- Closes the cable opening in a cabinet's steel roof. On site the installer drills it for six M40 glands, one for each single-core cable of 240 mm2.
- Each phase carries 687 A in two cores, so every gland surrounds about 344 A at 50 Hz.
- Datum: the middle of the opening, which is 200 mm wide and 280 mm deep.
- The roof has fixing holes of 5.5 mm at ±90, ±150 and at ±110, 0. The joint is tightened from inside the cabinet.
- A foam gasket between plate and roof is squeezed to 1 mm.
- The fan's hood ends 130 mm to the left of the datum.
- The cables' terminals lie 85 mm in front of the datum. An earth strap of 16 mm2 with an M6 lug must reach the plate's underside behind the cables.
- IP31, dusty room. Yearly need: 600.

Each hole in this plate will surround a single core with 687 / 2 = 344 A. A steel plate would be magnetised round every core and heat up. Aluminium is not magnetic, and the installer can cut six large holes in it with hand tools. I use 5052 sheet, 2 mm thick, cut flat by laser.

At 255 x 345 mm the plate overlaps the opening by 27.5 mm at the sides and 32.5 mm at front and rear, which gives the gasket a continuous seat. Its left edge stays 2.5 mm clear of the hood.

Six 5 mm holes take flush clinch studs, which fill them. The outside therefore shows no screw that could be undone, and no open hole that could leak. All six lie 10 mm outside the opening's edge, where the roof backs them.

A 6 mm hole for the earth stud sits at 30, 55. That is inside the opening, so the strap reaches it from below, and behind the cables.

CAD program (CadQuery, mm):

```python
"""Roof gland plate. The installer drills it for six glands M40, two straight over each phase's terminal."""

import cadquery as cq

GLAND_SIZE = (255, 345)
GLAND_R = 25
GLAND_STUDS = [(-90, -150), (90, -150), (-110, 0), (110, 0), (-90, 150), (90, 150)]
GLAND_T = 2
GLAND_EARTH = (30, 55)

result = (
    cq.Workplane("XY")
    .rect(*GLAND_SIZE)
    .extrude(GLAND_T)
    .edges("|Z")
    .fillet(GLAND_R)
    # for flush clinch studs M5
    .faces(">Z")
    .workplane(origin=(0, 0, GLAND_T))
    .pushPoints(GLAND_STUDS)
    .hole(5)
    # for a flush clinch stud M6, round which the underside stays bare
    .faces(">Z")
    .workplane(origin=(0, 0, GLAND_T))
    .pushPoints([GLAND_EARTH])
    .hole(6)
)
```
